Design the swivelling holder for the front support wheel of a robot vacuum.
- Datum: the swivel axis and the floor.
- A 4 mm steel stem is pressed into the part; its 7 mm head sits beneath, with its upper face 27 mm above the floor.
- The chassis has a round well, 45 mm across, with its roof at 30 mm. A 9.2 mm hole runs on up to a flat plastic seat at 36 mm, on which this part turns and bears. Above the seat the stem turns in the chassis up to 45 mm, where a clip holds it.
- The wheel is 23.6 mm in diameter at its crown, 21.6 at its sides and 16 wide, with its edges rounded by 1.5 and a 3.2 mm bore. Its 3 mm steel pin is 22 mm long and lies 12 mm above the floor, 7 mm behind the swivel axis.
- At worst the whole robot, 50 N, comes down on this wheel.
- Grit, hair and damp; no lubrication. 200,000 a year.

The weight goes from the pin through two cheeks into a roof, and from there into the seat at 36 mm. A boss 8.6 mm across rises through the 9.2 mm hole to that seat and grips the stem over 8.6 mm, in a bore 0.06 mm under size. The wheel's 7 mm trail also tips the part with 50 × 7 = 350 N mm, which the bore takes at about 6 × 350 / (4 × 8.6²) = 7 MPa.

The cheeks stand at least 16.4 mm apart, so they don't pinch the wheel, and taper to 2.5 mm thick at the pin.

A round bell with a 2 mm wall joins the cheeks and covers the wheel's upper part. At 42 mm across it turns freely in the 45 mm well. Its rim lies 17 mm above the floor. At 15 mm it would clear a centred wheel by only about 0.15 mm. The wheel can shift by over 0.2 mm sideways and 0.1 mm on its pin, which together would use this up, so the wheel could rub on the rim and jam on grit. At 17 mm the rim leaves about 0.8 mm beside a centred wheel and 0.6 mm beside one that has shifted, which is to be tested with grit and hair.

PA6 slides dry on the plastic seat and is tough enough for press fits. It is injection moulded, drawn along the swivel axis, and two side pins form the holes for the wheel's pin.

CAD program (build123d, mm):

```python
"""Caster fork."""

from build123d import *

WALL = 2
DRAFT = 0.6
LEAD_IN = 0.4
CASTER_D = 24
CASTER_W = 16
CASTER_TRAIL = 7
STEM_D = 4
STEM_FOOT = 27
STEM_SEAT = 36


def rect(x0, x1, y0, y1, r=0):
    with BuildSketch() as sketch:
        with Locations(((x0 + x1) / 2, (y0 + y1) / 2)):
            Rectangle(abs(x1 - x0), abs(y1 - y0))
        if r:
            fillet(sketch.vertices(), r)
    return sketch.sketch


def discs(d, *centres):
    with BuildSketch() as sketch:
        with Locations(*(centres or [(0, 0)])):
            Circle(d / 2)
    return sketch.sketch


def polygon(*corners):
    """Corners are (x, y), or (x, y, radius) where they are rounded."""
    with BuildSketch() as sketch:
        Polygon(*[corner[:2] for corner in corners], align=None)
        for x, y, r in (corner for corner in corners if len(corner) == 3):
            fillet(sketch.vertices().sort_by_distance((x, y, 0))[0], r)
    return sketch.sketch


def mirrored(sketch):
    """The sketch and its mirror image across the centre line."""
    return sketch + Rot(0, 180, 0) * Sketch([-face for face in sketch.faces()])


def prism(sketch, start, end, draft=None, along="z"):
    """The sketch extruded from start to end, its sides leaning in by the draft; sides up to 3 high have none.
    Along x the sketch is in (y, z), along y in (x, z); a Plane gives any other direction."""
    draft = (DRAFT if abs(end - start) > 3 else 0) if draft is None else draft
    plane, sign = along, 1
    if isinstance(along, str):
        plane, sign = {"x": (Plane.YZ, 1), "y": (Plane.XZ, -1), "z": (Plane.XY, 1)}[along]
    start, end, solids = sign * start, sign * end, []
    for face in sketch.faces():
        solid = Solid.extrude(Pos(0, 0, start) * face, (0, 0, end - start))
        if draft:
            sides = [side for side in solid.faces() if abs(side.normal_at().Z) < 0.5]
            solid = solid.draft(sides, Plane((0, 0, start), z_dir=(0, 0, end - start)), draft)
        solids.append(plane.location * solid)
    return Part(solids)


def turned(profile, start=0, end=360, centre=(0, 0)):
    """A profile in (r, z) revolved about the upright through centre."""
    face = Pos(*centre) * Rot(0, 0, start) * (Plane.XZ * profile.face())
    return Part([Solid.revolve(face, end - start, Axis((*centre, 0), (0, 0, 1)))])


def pad(*extrusion, **options):
    add(prism(*extrusion, **options))


def pocket(*extrusion, **options):
    add(prism(*extrusion, **options), mode=Mode.SUBTRACT)


def remove(*solids):
    add(list(solids), mode=Mode.SUBTRACT)


def lead_in(d, mouth, way, centre=(0, 0)):
    """The 45 degree mouth of a bore that runs from there up (way 1) or down (way -1)."""
    r = d / 2 + LEAD_IN
    return turned(polygon((0, mouth), (r, mouth), (r - 1.5 * LEAD_IN, mouth + way * 1.5 * LEAD_IN), (0, mouth + way * 1.5 * LEAD_IN)), centre=centre)


def lead_ins(d, centres, mouth, way):
    remove(*[lead_in(d, mouth, way, centre) for centre in centres])


def fork_bell(inset=0):
    """Its rim is high enough to clear the wheel's rear edge, even when the wheel has shifted."""
    return turned(polygon((0, 17), (21 - inset, 17), (20.6 - inset, 29 - inset, 7 - inset), (0, 29 - inset)))


axle = (-CASTER_TRAIL, CASTER_D / 2)
cheek = polygon((axle[0] - 7, 28), (axle[0] - 4, axle[1] - 4, 3), (axle[0] + 4, axle[1] - 4, 3), (axle[0] + 16, 28))
inner = CASTER_W / 2 + 0.2
with BuildPart() as fork:
    add(fork_bell())
    remove(fork_bell(WALL))
    add(prism(mirrored(rect(inner, inner + 2.8, -16, 16)), 27.5, 7) & prism(cheek, -12, 12, 0, "x"))
    pad(discs(8.6), 28, STEM_SEAT)
    pocket(discs(STEM_D - 0.06), STEM_FOOT, STEM_SEAT, 0)
    pocket(discs(2.96, axle), -12, 12, 0, "x")
    lead_ins(STEM_D - 0.1, [(0, 0)], STEM_FOOT, 1)
    remove(Plane.YZ.location * lead_in(2.96, inner + 2.8, -1, axle))

result = fork.part
```
